This pulley turns the spline nut that rolls a robot's tool. Its axis is upright; z = 0 is the nut's upper end.

- Nut: Ø50, with four M4 threads on Ø38 in its end. A Ø25 shaft slides through.
- Belt: HTD 5M, 15 mm wide, centred at z = 3.5, from a 16-tooth pinion with a flange above and below. Reduction 3.5:1.
- Torque 20 N m at peak, speed up to 400 rpm.
- Below, fixed screw heads on Ø75 reach up to z = −7.
- Above, another pulley turns: its Ø58 hub comes down to z = 12, with screw heads to z = 9.8, and its rim to z = 16.
- Posts all round leave a radius of 48 mm.
- Low inertia helps, as the pulley speeds up with every move. 500 a year.

A reduction of 3.5:1 from 16 teeth makes 56 teeth, Ø88 over the tips. I turn the blank from 6061, which keeps it light, and mill the teeth and screw holes.

The toothed face is 17 mm wide for the 15 mm belt. A belt climbs or sinks when its axes are not quite parallel, and the pinion's two flanges hold it both ways. As the axis is upright, the belt's weight also draws it down, so this pulley needs just one flange, below. It is Ø92.4, inside the posts, and ends at z = −6.5, 0.5 mm over the fixed screw heads.

A Ø50 nest reaches down over the nut and centres the pulley. A 6 mm web rests on the nut's end; at 20 N m each of its four screws sees about 260 N. Above the web the middle is dished to Ø66, so that the low screw heads end at z = 8.2, clear of those above. The Ø27 bore passes the shaft.

The model, in FreeCAD:

```python
"""Roll pulley. Sits on the spline nut, whose end is z = 0."""

import math
import FreeCAD as App
import Part
from FreeCAD import Vector

LEAD_IN = 0.5
CLEAR = {3: 3.4, 4: 4.5, 5: 5.5, 6: 6.6, 12: 13.5}
Z = Vector(0, 0, 1)


def ring(pcd, count, start=0):
    """Points spread evenly on a circle."""
    turns = [math.radians(start + 360 * k / count) for k in range(count)]
    return [(pcd / 2 * math.cos(t), pcd / 2 * math.sin(t)) for t in turns]


NUT_D = 50
PULLEY_HOLES = ring(38, 4, 45)
BELT_PITCH = 5
BELT_LAND = 0.57
GROOVE_DEPTH, GROOVE_R, GROOVE_FLANK, GROOVE_TIP_R, PULLEY_RIM, PULLEY_RIM_T = 2.16, 1.56, 6, 0.48, 2.2, 1.5
ROLL_BELT = (16, 56, 80)  # teeth of the small pulley, the large pulley and the belt


def pitch_r(teeth):
    return teeth * BELT_PITCH / (2 * math.pi)


def tip_r(teeth):
    return round(pitch_r(teeth) - BELT_LAND, 2)


def centres(belt):
    """The distance between its two axes at which a belt is taut."""
    small, large, teeth = belt
    step, span = pitch_r(large) - pitch_r(small), teeth * BELT_PITCH / 2
    for _ in range(60):
        lean = math.asin(step / span)
        span = ((teeth - (small + large) / 2) * BELT_PITCH / 2 - lean * step) / math.cos(lean)
    return span


def first_grooves(belt):
    """The angles of a groove on the small and on the large pulley that take a tooth of the belt."""
    small, large, _ = belt
    lean = math.asin((pitch_r(large) - pitch_r(small)) / centres(belt))
    return 90 + math.degrees(lean), 90 + math.degrees(lean + centres(belt) * math.cos(lean) % BELT_PITCH / pitch_r(large))


ROLL_TEETH = (ROLL_BELT[1], first_grooves(ROLL_BELT)[1], -5, 12)  # count, start, low, high
PULLEY_BORE = 27
PULLEY_WEB = 6
PULLEY_DISH_D = 66


def spin(profile):
    """Revolves a half section (r, z) about z."""
    points = [Vector(r, 0, z) for r, z in profile]
    return Part.Face(Part.makePolygon(points + points[:1])).revolve(Vector(0, 0, 0), Z, 360)


def rim_r(count):
    return tip_r(count) + PULLEY_RIM


def toothed_outline(count, start):
    """HTD 5M: round roots, flared flanks and rounded tips; the first groove lies at the start angle."""
    tip, flank = tip_r(count), math.radians(GROOVE_FLANK)
    root = tip - GROOVE_DEPTH + GROOVE_R
    along = Vector(math.cos(flank), math.sin(flank), 0)
    normal = Vector(-math.sin(flank), math.cos(flank), 0)

    # the tip rounding touches both the flank and the tip circle
    off = GROOVE_R + GROOVE_TIP_R - root * math.sin(flank)
    centre = along * math.sqrt((tip - GROOVE_TIP_R) ** 2 - off ** 2) + normal * off
    outward = centre * (1 / centre.Length)
    middle = outward - normal
    half = [
        Vector(root, 0, 0) + normal * GROOVE_R,
        centre - normal * GROOVE_TIP_R,
        centre + middle * (GROOVE_TIP_R / middle.Length),
        outward * tip,
    ]
    groove = [Vector(p.x, -p.y, 0) for p in reversed(half)] + [Vector(root - GROOVE_R, 0, 0)] + half

    edges = []
    for k in range(count):
        turn = App.Rotation(Z, start + 360 * k / count)
        land = App.Rotation(Z, start + 360 * (k + 0.5) / count)
        following = App.Rotation(Z, start + 360 * (k + 1) / count)
        p = [turn.multVec(point) for point in groove]
        edges += [
            Part.Arc(p[0], p[1], p[2]).toShape(),
            Part.LineSegment(p[2], p[3]).toShape(),
            Part.Arc(p[3], p[4], p[5]).toShape(),
            Part.LineSegment(p[5], p[6]).toShape(),
            Part.Arc(p[6], p[7], p[8]).toShape(),
            Part.Arc(p[8], land.multVec(Vector(tip, 0, 0)), following.multVec(groove[0])).toShape(),
        ]
    return Part.Wire(edges)


def cut_teeth(blank, teeth):
    """Out of a blank that is as wide as its flange."""
    count, start, low, high = teeth
    core = Part.Face(toothed_outline(count, start)).extrude(Vector(0, 0, high - low))
    core.translate(Vector(0, 0, low))
    waste = Part.makeCylinder(rim_r(count) + 1, high - low, Vector(0, 0, low)).cut(core)
    return blank.cut(waste)


count, start, low, high = ROLL_TEETH
rim, nest, c = rim_r(count), NUT_D / 2 + 0.02, LEAD_IN
under = low - PULLEY_RIM_T
pulley = spin([(PULLEY_BORE / 2, 0), (nest, 0), (nest, under + c), (nest + c, under), (rim, under), (rim, high), (PULLEY_DISH_D / 2, high),
               (PULLEY_DISH_D / 2, PULLEY_WEB), (PULLEY_BORE / 2, PULLEY_WEB)])
pulley = cut_teeth(pulley, ROLL_TEETH)
for x, y in PULLEY_HOLES:
    pulley = pulley.cut(Part.makeCylinder(CLEAR[4] / 2, PULLEY_WEB, Vector(x, y, 0)))

result = pulley
Part.show(result)
```
